Two of these hold a 1.4 kg pack of fine bronze gauze discs, one at each end, inside the moving displacer of a cryocooler, and let helium through in both directions. Each slides down a 74 mm bore and is backed only at its edge: the cold one by a ledge with a 70 mm opening, the warm one by a rim with a 68 mm opening; beyond the cold one the gas leaves through twelve 5 mm holes, 236 mm² in all, and the plate must not throttle it further. A flow loss of 0.36 bar over the 70 mm opening gives 0.036 MPa × 3,848 mm² = 139 N, to which the pack's weight and motion add about 15 N, at temperatures from 40 °C down to −243 °C; at two per cooler, 800 are needed a year.

Each plate needs open area for the gas and enough web to carry 154 N from its rim. It is laser cut from 1.5 mm 304L sheet, which stays tough at the cold end, and tumbled to remove burrs that could cut the gauze.

There are 37 holes of 5 mm: one in the centre and 6, 12 and 18 on circles of 20, 40 and 60 mm. They open 726 mm², three times the area of the outlets, and spread the flow over the pack. The outermost holes end at a radius of 32.5 mm, inside both backing openings, so none is covered.

The webs are at least 5 mm wide, half the hole pitch. A solid plate held at its edge would see 1.24 × 0.04 × 35² / 1.5² = 27 MPa; the holes about double that to 54 MPa, against 170 MPa yield.

The 73.7 mm diameter slides down the bore and overlaps the ledge by 1.85 mm.

The model, in CadQuery:

```python
"""Screen plate."""

from math import cos, radians, sin
import cadquery as cq

PACK_D = 74
SCREEN_T = 1.5
SCREEN_HOLE = 5


def circle_of(d, count, start=0):
    return [(d / 2 * cos(a), d / 2 * sin(a)) for a in (radians(start + 360 * i / count) for i in range(count))]


SCREEN_HOLES = [(0, 0), *circle_of(20, 6), *circle_of(40, 12), *circle_of(60, 18)]

d = PACK_D - 0.3
thick = SCREEN_T

result = (
    cq.Workplane("XY")
    .circle(d / 2)
    .pushPoints(SCREEN_HOLES)
    .circle(SCREEN_HOLE / 2)
    .extrude(thick)
)
```
